- Closes a diaphragm air valve and holds its pilot. Datum: the joint plane, z outward.
- Body: flange of 43 mm radius; four M6 screws at 46 mm radius, at 45° and every 90°. Two of them also clamp a handle's plate at z = 7, cut out to 35.5 mm radius.
- Below it: up to 10 bar out to 41 mm radius.
- Diaphragm: its steel plate, 46 mm across, has its rim at z = 1.5 and must stop after rising 6.5 mm. The rubber round it needs support when lifted; its rim, from 36 mm radius outward, is clamped between the body and the joint plane.
- Spring: 16.5 mm outside, upper end at z = 15.
- Pilot: G1/4 stud 9 mm long, 19 mm hexagon, shoulder at z = 24, sealed by a 13 × 1.5 O-ring.
- Bleed air arrives at 44.5 mm radius, 157°, through an eyelet 2.8 mm across that stands 0.7 mm above the joint plane, and must reach the middle.
- 4,000 a year.

Ten bar on a 41 mm radius lifts the cover with 5.3 kN, or 1.3 kN a screw. Tightened to 5 N m, each M6 clamps with about 4 kN, so the joint stays shut.

The domed shape with its hub and pockets suits a die casting in aluminium A380. Only the joint, the hub's face and the holes are machined. The flange is 7 mm thick, and the dome keeps within 35.5 mm radius so that the handle's plate lies flat.

Inside, four cast stops at z = 8.1 meet the plate's rim, with 0.1 mm to spare on the lift. Outside them a shallow cone carries the lifted rubber. An 18 mm pocket holds the spring. A groove 4 mm wide takes the bleed air inward.

The hub is tapped G1/4. Its recess, 16.8 mm across and 1.2 mm deep, squeezes the O-ring by a fifth and is covered by the hexagon.

The part in CadQuery (millimetres):

```python
"""Valve cover."""

from math import atan2, cos, degrees, hypot, radians, sin, tan
import cadquery as cq

G14 = 13.16
FLANGE_Z = 26
DRAFT = 2
ROOT_R = 1.5
FLANGE_R, BOLT_R, EAR_R, EAR_BLEND = 43, 46, 8.5, 6
BOLT_ANGLES = (45, 135, 225, 315)
BLEED_R, BLEED_ANGLE = 44.5, 157
GROOVE_W = 4
GROOVE_H = 4
GROOVE_SKEW = 12
CHAMBER_R = 36
SEAT_Z = 19
LIFT = 6.5
MEMBRANE_T = 2
PAD_T = 2
PAD_SQUEEZE = 0.5
PLATE_D = 46
PLATE_T = 2
PLATE_R = 3
MEMBRANE_Z = SEAT_Z - PAD_SQUEEZE + PAD_T
PLATE_Z = MEMBRANE_Z + MEMBRANE_T
SPRING_Z = PLATE_Z + PLATE_T
COVER_T, DOME_R, DOME_H, HUB_D, HUB_H, HUB_BLEND, M6_CLEAR = 7, 34, 12.5, 26, 24, 4.5, 6.6
CEILING, CEILING_R, POCKET_D, POCKET_H = 9, 27, 18, 15
BACK_R, BACK_H = 28, 3.2  # the cone that the lifted web lies on
STOP_H = SPRING_Z + PLATE_R + LIFT + 0.1 - FLANGE_Z
HUB_SEAL_D, HUB_SEAL_H = 16.8, 1.2  # for an O-ring 13 x 1.5


def polar(radius, angle):
    return cq.Vector(radius * cos(radians(angle)), radius * sin(radians(angle)), 0)


BOLTS = [polar(BOLT_R, angle) for angle in BOLT_ANGLES]
BLEED = polar(BLEED_R, BLEED_ANGLE)
COVER_GROOVE = BLEED + polar(BLEED_R - CEILING_R, BLEED_ANGLE + 180 + GROOVE_SKEW)


def slot(start, end, width, z=0):
    """A slot outline whose round ends are centred on start and end."""
    middle, along = (start + end) * 0.5, end - start
    return cq.Workplane("XY", origin=(middle.x, middle.y, z)).slot2D(
        along.Length + width, width, degrees(atan2(along.y, along.x))
    )


def near(x, y):
    return cq.selectors.NearestToPointSelector((x, y, 0))


def flange():
    """Four bolt ears; one is drawn out into the lobe that houses the bleed."""
    ears = cq.Workplane("XY").pushPoints([BOLTS[0], *BOLTS[2:]]).circle(EAR_R).extrude(-1)
    outline = (
        cq.Workplane("XY")
        .circle(FLANGE_R)
        .extrude(-1)
        .union(ears)
        .union(slot(BOLTS[1], BLEED, 2 * EAR_R).extrude(-1))
        .edges("|Z")
        .filter(lambda e: abs(hypot(e.Center().x, e.Center().y) - FLANGE_R) < 0.01 and abs(e.Center().y) > 0.01)
        .fillet(EAR_BLEND)
    )
    return (
        outline.faces(">Z")
        .wires()
        .toPending()
        .extrude(COVER_T, taper=DRAFT, combine=False)
        .faces(">Z")
        .edges()
        .fillet(1)
    )


slope = tan(radians(3))
dome = (
    cq.Sketch()
    .polygon([
        (0, COVER_T - 1),
        (DOME_R + 1.3, COVER_T - 1),
        (DOME_R + 1.3, COVER_T),
        (DOME_R + 0.3, COVER_T),
        (DOME_R, DOME_H),
        (HUB_D / 2 + (HUB_H - DOME_H) * slope, DOME_H),
        (HUB_D / 2, HUB_H),
        (0, HUB_H),
        (0, COVER_T - 1),
    ])
    .vertices(near(DOME_R + 0.3, COVER_T))
    .fillet(0.8)
    .reset()
    .vertices(near(DOME_R, DOME_H))
    .fillet(2)
    .reset()
    .vertices(near(HUB_D / 2, DOME_H))
    .fillet(HUB_BLEND)
    .reset()
)

# the pilot chamber and the spring's pocket
room = (
    cq.Sketch()
    .polygon([
        (0, -1),
        (CHAMBER_R + (CHAMBER_R - BACK_R) / BACK_H, -1),
        (BACK_R, BACK_H),
        (CEILING_R, CEILING),
        (POCKET_D / 2 + 0.4, CEILING),
        (POCKET_D / 2, POCKET_H),
        (0, POCKET_H),
        (0, -1),
    ])
    .vertices(cq.selectors.BoxSelector((0, 0, -1), (CHAMBER_R, POCKET_H - 1, 1)))
    .fillet(ROOT_R)
    .reset()
    .vertices(near(POCKET_D / 2, POCKET_H))
    .fillet(0.6)
    .reset()
)

# the lift stops
stops = (
    cq.Workplane("XY", origin=(0, 0, STOP_H))
    .polarArray(PLATE_D / 2 - 1, 0, 360, 4)
    .eachpoint(lambda loc: cq.Solid.makeCone(2.5, 3.5, 2).moved(loc), useLocalCoordinates=True)
)

# from the bleed hole to the chamber
groove = (
    slot(BLEED, COVER_GROOVE, GROOVE_W, z=-1)
    .extrude(GROOVE_H + 1, taper=5)
    .faces(">Z")
    .edges()
    .fillet(0.8)
)

cover = (
    flange()
    .union(cq.Workplane("XZ").placeSketch(dome).revolve(360, (0, 0, 0), (0, 1, 0)))
    .cut(cq.Workplane("XZ").placeSketch(room).revolve(360, (0, 0, 0), (0, 1, 0)))
    .union(stops)
    .cut(groove)
    .cut(cq.Workplane("XY").pushPoints(BOLTS).circle(M6_CLEAR / 2).extrude(COVER_T))
)

result = (
    cover.faces(">Z")
    .workplane(origin=(0, 0, 0))
    .cboreHole(G14, HUB_SEAL_D, HUB_SEAL_H, HUB_H)
)
```
